A toy robot speaks through a round silver-grey plate on its chest. 300,000 are needed a year.

Datum: the plate's centre; x sideways, z up, in mm.

- The body is turned about a vertical axis. Its radius is 20.8 at z −19, 24.2 at −14, 26.3 at −9, 28.6 at 1, 29.5 at 11 and 29.7 at 19.
- The plate lies in a round seat 33.2 across and 0.55 deep, in an ABS wall 1.5 thick.
- Two 1.6 holes pass through the wall at x 0, z 14 and z −14.2.
- Sound leaves the wall through slots 1.1 wide: arcs at radius 10.9 round the sides and bottom, and upright slots at x ±7.9, z 10.6 to 12.6.
- It may stand up to 1 proud, and must give a child's fingernail little to grip.

The plate has to follow a double curve, let the sound out and stay put. I mould it in silver-grey ABS, which needs no paint and cements well to an ABS body.

It is 33 mm across, 0.1 mm clear of its seat all round. It is 1.02 mm thick along the body's curve: 0.5 stands proud, and 0.03 is left under it for cement. Half a millimetre of edge shows as a separate plate but gives little to pull on.

One slot, 1.4 mm wide, runs round the bottom at radius 11.15 and turns up into two straight ends at x ±7.9. It uncovers about 1.0 of the 1.1 mm arcs behind it and the full width of the upright slots. The two ends don't meet at the top, so the middle hangs on a neck 14.4 mm wide. But the ring outside the slot is joined to that neck only by a web between each end of the slot and the plate's edge. So the slot ends at z 12.9, which makes each web 1.27 mm wide and keeps the upright slots behind uncovered. Ends 1 mm higher would leave webs of just 0.42 mm, too weak for a plate that is ejected and handled.

Two 1.5 mm pegs enter the holes and end flush with the inside of the wall. They set the plate's angle while the cement dries.

The model, in CadQuery:

```python
"""Chest disc.

Drawn in its place on the upright robot: z is zero on the floor, so the plate's centre is at z 29, and y runs to the back.
The egg is the robot's body.
"""

import math
import cadquery as cq

WALL = 1.5
AXIS_Y = 3.3  # the egg's axis, and the seam of the body halves
EGG = ((14.2, 4.5), (20.8, 10), (24.2, 15), (26.3, 20), (28.6, 30), (29.5, 40), (29.7, 48), (29.3, 57),
       (28.1, 65), (24.6, 75), (21.4, 80), (16.7, 85), (9.2, 89), (0, 90.4))  # radius, height
REACH = 34  # a cutter that runs out of the egg from its axis
DISC_D, DISC_Z, DISC_PROUD, DISC_SUNK = 33, 29, 0.5, 0.55
KEY_R, KEY_W, KEY_X, KEY_TOP, KEY_ANGLE = 11.15, 1.4, 7.9, 41.2, 36  # keyhole slot of the disc; its ends stay 1.27 from the edge
DISC_PEGS, PEG_D = ((0, 43), (0, 14.8)), 1.5


def polar(r, angle, about=(0, 0)):
    return about[0] + r * math.cos(math.radians(angle)), about[1] + r * math.sin(math.radians(angle))


def egg(inset=0):
    """A smooth body about the egg's axis, inset under the profile through its points."""
    line = cq.Edge.makeSpline([cq.Vector(*p) for p in EGG], [cq.Vector(0.8, 0.6), cq.Vector(-1, 0)], scale=False)
    steps = 2 * len(EGG)
    under = []
    for k in range(steps + 1):
        p, t = line.positionAt(k / steps), line.tangentAt(k / steps)
        under.append((p.x - t.y * inset, p.y + t.x * inset))
    return (
        cq.Workplane("YZ", origin=(0, AXIS_Y, 0))
        .spline(under, tangents=[line.tangentAt(0), line.tangentAt(1)], scale=False)
        .lineTo(0, under[0][1])
        .close()
        .revolve(360, (0, 0), (0, 1))
    )


def skin(prism, outer, inner):
    """What a prism cuts out of the egg between two depths."""
    return prism.intersect(egg(outer)).cut(egg(inner))


def keyhole(plane, width, top):
    """The chest's slot: a bow that turns up into two straight ends."""
    w = width / 2
    turn = (KEY_R * math.cos(math.radians(KEY_ANGLE)) - KEY_X) / (1 - math.cos(math.radians(KEY_ANGLE)))
    bend = polar(KEY_R + turn, KEY_ANGLE, (0, DISC_Z))[1]  # height where the straight ends begin
    outer_x, outer_z = polar(KEY_R + w, KEY_ANGLE, (0, DISC_Z))
    inner_x, inner_z = polar(KEY_R - w, KEY_ANGLE, (0, DISC_Z))
    return (
        plane.moveTo(KEY_X + w, top)
        .lineTo(KEY_X + w, bend)
        .tangentArcPoint((outer_x, outer_z), relative=False)
        .threePointArc((0, DISC_Z - KEY_R - w), (-outer_x, outer_z))
        .tangentArcPoint((-KEY_X - w, bend), relative=False)
        .lineTo(-KEY_X - w, top)
        .threePointArc((-KEY_X, top + w), (-KEY_X + w, top))
        .lineTo(-KEY_X + w, bend)
        .tangentArcPoint((-inner_x, inner_z), relative=False)
        .threePointArc((0, DISC_Z - KEY_R + w), (inner_x, inner_z))
        .tangentArcPoint((KEY_X - w, bend), relative=False)
        .lineTo(KEY_X - w, top)
        .threePointArc((KEY_X, top + w), (KEY_X + w, top))
        .close()
    )


front = AXIS_Y - REACH
length = -10 - front


def chest():
    """The sketch plane inside the chest, which faces the front."""
    return cq.Workplane("XZ", origin=(0, -10, 0))


plate = chest().center(0, DISC_Z).circle(DISC_D / 2).extrude(length)
slot = keyhole(chest(), KEY_W, KEY_TOP).extrude(length)
pegs = chest().pushPoints(DISC_PEGS).circle(PEG_D / 2).extrude(length)

disc = skin(plate, -DISC_PROUD, DISC_SUNK - 0.03).cut(slot).union(skin(pegs, 0, WALL))

result = disc
```
